A solar panel's head tilts on a fixed yoke, and one saddle on each side joins the two; this is the near one. Measure from the pivot axis and the head's centre plane. The yoke's cheek has its outer face 53 mm from that plane. A 12 mm pivot bolt passes through it, and an M10 clamp bolt 54.4 mm uphill and 37.4 mm below the pivot, which slides in the yoke's curved slot. The head's underside lies 66 mm above the pivot, with M8 threads 36 mm downhill and 88 mm uphill, 32 mm from the plane. A 17 mm grommet sits on the plane, and lamps begin 66 mm from it. Wind puts 275 N on the panel, 252 mm uphill, shared by both saddles. It is used outdoors; 600 a year.

One bend gives both faces: a top flange under the head and a cheek against the yoke. I laser cut it from 3.04 mm S235 sheet, fold it and galvanise it. The cheek's outside is 56 mm from the centre plane, clear of the lamps, and the flange ends at 18 mm, clear of the grommet.

Zinc and folding errors would make a fixed pair of saddles either jam on the yoke or stand off it. So the M8 holes are slots with 3 mm of sideways shift: the saddle goes on loosely and closes on the yoke when the clamp is tightened.

Wind turns the head with 275 x 0.252 = 69 N·m. Each clamp bolt, 66 mm from the pivot, must hold 525 N by friction, which takes about 3.5 kN of clamping. The pivot hole is 12.5 mm and the clamp hole 11 mm.

The part in CadQuery (millimetres):

```python
"""Near saddle.

x runs uphill from the head's low end, y from its centre plane (the near side is negative), and z up from the top of
its frame, square to the panel; the pivot axis is at x = 484, z = -109.
"""

import math

import cadquery as cq

SHEET = 3.04
SHEET_R = 3.2
CLEAR = {3: 3.4, 4: 4.5, 5: 5.5, 6: 6.6, 8: 9, 10: 11, 12: 13.5}
SIDES = (-1, 1)
PIN_PLAY = 0.5
TILT = 26.5
PIVOT_U = 484
PIVOT_W = -109
CLAMP_R = 66
CLAMP_ANGLE = -8
YOKE_IN = 100
SADDLE_U, SADDLE_IN, SADDLE_GAP = (430, 590), YOKE_IN + 2 * SHEET, 36
SADDLE_SHIFT = 3  # slots let the saddles go loosely over the yoke and close on it
SADDLE_BOLTS = [(u, s * 32) for u in (448, 572) for s in SIDES]
RAIL_H = 40
UNDER = -RAIL_H - SHEET

side = -1

y, bend = SADDLE_IN / 2 + SHEET, UNDER - 25
clamp_angle = math.radians(CLAMP_ANGLE - TILT)
clamp = (PIVOT_U + CLAMP_R * math.cos(clamp_angle), PIVOT_W + CLAMP_R * math.sin(clamp_angle))

# the folded sheet
sheet = (
    cq.Workplane("YZ")
    .polyline([
        (side * SADDLE_GAP / 2, UNDER),
        (side * y, UNDER),
        (side * y, -200),
        (side * (y - SHEET), -200),
        (side * (y - SHEET), UNDER - SHEET),
        (side * SADDLE_GAP / 2, UNDER - SHEET),
    ])
    .close()
    .extrude(SADDLE_U[1])
)
sheet = sheet.edges("|X and <Y and >Z").fillet(SHEET_R + SHEET)
sheet = sheet.edges(
    cq.selectors.NearestToPointSelector((SADDLE_U[1] / 2, side * (y - SHEET), UNDER - SHEET))
).fillet(SHEET_R)

# the outline of the cheek
cheek = (
    cq.Workplane("XZ")
    .polyline([
        (SADDLE_U[0], UNDER),
        (SADDLE_U[0], bend),
        (PIVOT_U - 18, PIVOT_W - 18),
        (clamp[0] + 12, clamp[1] - 32),
        (SADDLE_U[1], bend),
        (SADDLE_U[1], UNDER),
    ])
    .close()
    .extrude(y, both=True)
    .edges("|Y and (not >Z)")
    .fillet(18)
)

# pivot and clamp holes
pivot_hole = cq.Workplane("XZ").center(PIVOT_U, PIVOT_W).circle((12 + PIN_PLAY) / 2).extrude(y + 1, both=True)
clamp_hole = cq.Workplane("XZ").center(*clamp).circle(CLEAR[10] / 2).extrude(y + 1, both=True)

# slots for the saddle bolts
slots = (
    cq.Workplane("XY", origin=(0, 0, UNDER))
    .pushPoints([(u, v) for u, v in SADDLE_BOLTS if v * side > 0])
    .slot2D(SADDLE_SHIFT + CLEAR[8], CLEAR[8], 90)
    .extrude(-SHEET)
)

result = sheet.intersect(cheek).cut(pivot_hole).cut(clamp_hole).cut(slots)
```
